- Holds up a ring of knitted wire mesh in a pump's exhaust, and makes the oily gas go through the mesh instead of straight up to the outlet.
- Datum: the outlet's axis.
- Mesh ring: 150 mm outside, 108 mm bore, 88 mm high, hanging under the exhaust cover.
- Four M6 screws come up from below on the diagonals, at 48.5 mm radius, each through a 10 mm tube as long as the mesh is high.
- Fitted with the cover, from above, through a 168 mm square opening.
- Oil caught by the mesh must drain, including what ends up inside the ring.
- Load: the mesh's 0.2 kg, oil spray and gas pulses.
- Oil mist, up to 80 °C.
- 400 a year.

A flat disc does this job, so it is laser cut from 2 mm mild steel and given oil-proof paint.

The diameter is 158 mm. That reaches 4 mm past the mesh all round, so the ring's whole end is covered, and still passes the 168 mm opening with 5 mm on each side.

Four 6.6 mm holes on 48.5 mm radius take the screws. The tubes, not the mesh, carry the clamping force, so the disc only has to bear the light ring and the spray.

Between the screws lie four 4 mm drip holes on the same radius. This is inside the mesh's 54 mm inner radius, where caught oil would otherwise stand on the disc. Together they open 50 mm², against 29,900 mm² of mesh at its bore, so hardly any gas takes that way round the filter.

The model, in OpenSCAD:

```openscad
// Baffle.

$fn = 96;

baffle_d = 158;
baffle_t = 2;
tie_r = 48.5;
drip_d = 4;
tie_clear_d = 6.6;  // M6 clearance

eps = 0.01;

// Through holes, evenly spaced on a circle of radius r
module hole_circle(r, count, d, start = 45) {
    for (k = [0 : count - 1])
        rotate([0, 0, start + k * 360 / count])
            translate([r, 0, -baffle_t - eps])
                cylinder(d = d, h = baffle_t + 2 * eps);
}

difference() {
    translate([0, 0, -baffle_t])
        cylinder(d = baffle_d, h = baffle_t, $fn = 256);
    hole_circle(tie_r, 4, tie_clear_d);
    hole_circle(tie_r, 4, drip_d, start = 0);  // caught oil drips back here
}
```
